Electronics in the nose of a driverless carrier need a carrier plate ahead of the front cross wall. x runs aft from the drive axle, y from the centre line to the right, z up from the floor (mm).

- Support: the wall's top edge at z 165, x -258 to -248.5, with M5 threads at x -253.2, y 0 and ±36.
- Controller: M4 at x -340 and -264, y 112. Radio: M4 at x -316 and -264, y 12.
- Circuit board, raised: M3 at x -334 and -260 for y -195 and -75; at x -320 and -274 for y -153.
- Speaker, facing forward: M4 at y ±46, z 192, sound opening 64 x 22.
- A grille stands at x -361; other trays begin at x -246.
- Cables need tying points along the rear edge.
- About 1 kg in all, jolted by floor joints. 300 a year.

All but the speaker lie flat, so one sheet with a turned-up tongue holds everything. It is laser cut from 3.04 mm 5052 and bent once, which needs no tooling.

The floor is 420 wide and 100 deep. It ends 1.5 before the neighbouring trays. The 1 kg hangs about 50 mm ahead of the wall, only 0.5 N m at rest, so three screws on the wall's edge are enough.

The tongue is 110 wide and rises to z 214, 9 mm behind the grille. It has a slot of 70 x 22 for the sound. Reliefs 5 wide beside it keep the bend from tearing the floor's front edge.

The underside is hard to reach once fitted, so the units screw into clinched fasteners: holes of 5.4 for M4 nuts and 4.2 for the board's standoffs. Four 5 mm holes take cable ties.

The model, in CadQuery:

```python
"""Nose tray. Carries controller, radio and I/O board; its turned-up tongue holds the speaker behind the grille."""

import cadquery as cq

T3 = 3.04
T10 = 9.53
CLEAR = {3: 3.4, 4: 4.5, 5: 5.5, 6: 6.6, 8: 9, 10: 11, 12: 13.5, 16: 17.5}
CLINCH_HOLE = {3: 4.2, 4: 5.4}
WALL_TOP = 165
WALL_FRONT = -258
CROSS_SCREWS_Y = (-36, 0, 36)
NOSE_TRAY_X, NOSE_TRAY_W, SPEAKER_Z, SPEAKER_SCREW = -352, 420, 192, 46
TIE_HOLE = 5
BOARD_AT = (-297, -135)
BOARD_SCREWS = [(x, side * y) for x, y in ((-60, 37), (-18, 23), (60, 37)) for side in (-1, 1)]
CASES = {"Controller": (64, 130, 44), "Network radio": (40, 56, 28)}
UNITS = {"Controller": (-302, 112), "Network radio": (-290, 12)}
BOTH = (-1, 1)

TRAY_UNIT_SCREWS = [(x + end * (CASES[name][0] / 2 + 6), y) for name, (x, y) in UNITS.items() for end in BOTH]
BOARD_HOLES = [(BOARD_AT[0] - y, BOARD_AT[1] + x) for x, y in BOARD_SCREWS]
SPEAKER_SEATS = [(side * SPEAKER_SCREW, 0) for side in BOTH]

# turned-up tongue, bent to an inside radius of T3
tongue = (
    cq.Workplane("XZ")
    .polyline([
        (NOSE_TRAY_X, SPEAKER_Z + 22),
        (NOSE_TRAY_X, WALL_TOP),
        (WALL_FRONT + T10, WALL_TOP),
        (WALL_FRONT + T10, WALL_TOP + T3),
        (NOSE_TRAY_X + T3, WALL_TOP + T3),
        (NOSE_TRAY_X + T3, SPEAKER_Z + 22),
    ])
    .close()
    .extrude(SPEAKER_SCREW + 9, both=True)
    .edges("<X and <Z")
    .fillet(2 * T3)
    .edges(cq.selectors.NearestToPointSelector((NOSE_TRAY_X + T3, 0, WALL_TOP + T3)))
    .fillet(T3)
)

floor = cq.Workplane("XY", origin=(0, 0, WALL_TOP))
plate = (
    floor.center((NOSE_TRAY_X + 4 + WALL_FRONT + T10 + 1) / 2, 0)
    .rect(WALL_FRONT + T10 + 1 - NOSE_TRAY_X - 4, NOSE_TRAY_W)
    .extrude(T3)
    .edges("|Z")
    .fillet(8)
)
reliefs = floor.center(NOSE_TRAY_X, 0).rect(22, 2 * SPEAKER_SCREW + 28).extrude(T3)  # bend reliefs
tray = tongue.union(plate.cut(reliefs))

for places, d in (
    ([(WALL_FRONT + T10 / 2, y) for y in CROSS_SCREWS_Y], CLEAR[5]),
    (BOARD_HOLES, CLINCH_HOLE[3]),
    ([(WALL_FRONT - 4, y) for y in (-60, 62, 162, 196)], TIE_HOLE),
    (TRAY_UNIT_SCREWS, CLINCH_HOLE[4]),
):
    tray = tray.cut(floor.pushPoints(places).circle(d / 2).extrude(T3))

speaker = cq.Workplane("YZ", origin=(NOSE_TRAY_X, 0, SPEAKER_Z))
tray = tray.cut(speaker.pushPoints(SPEAKER_SEATS).circle(CLEAR[4] / 2).extrude(2 * T3, both=True))
tray = tray.cut(speaker.slot2D(70, 22).extrude(T3))

result = tray
```
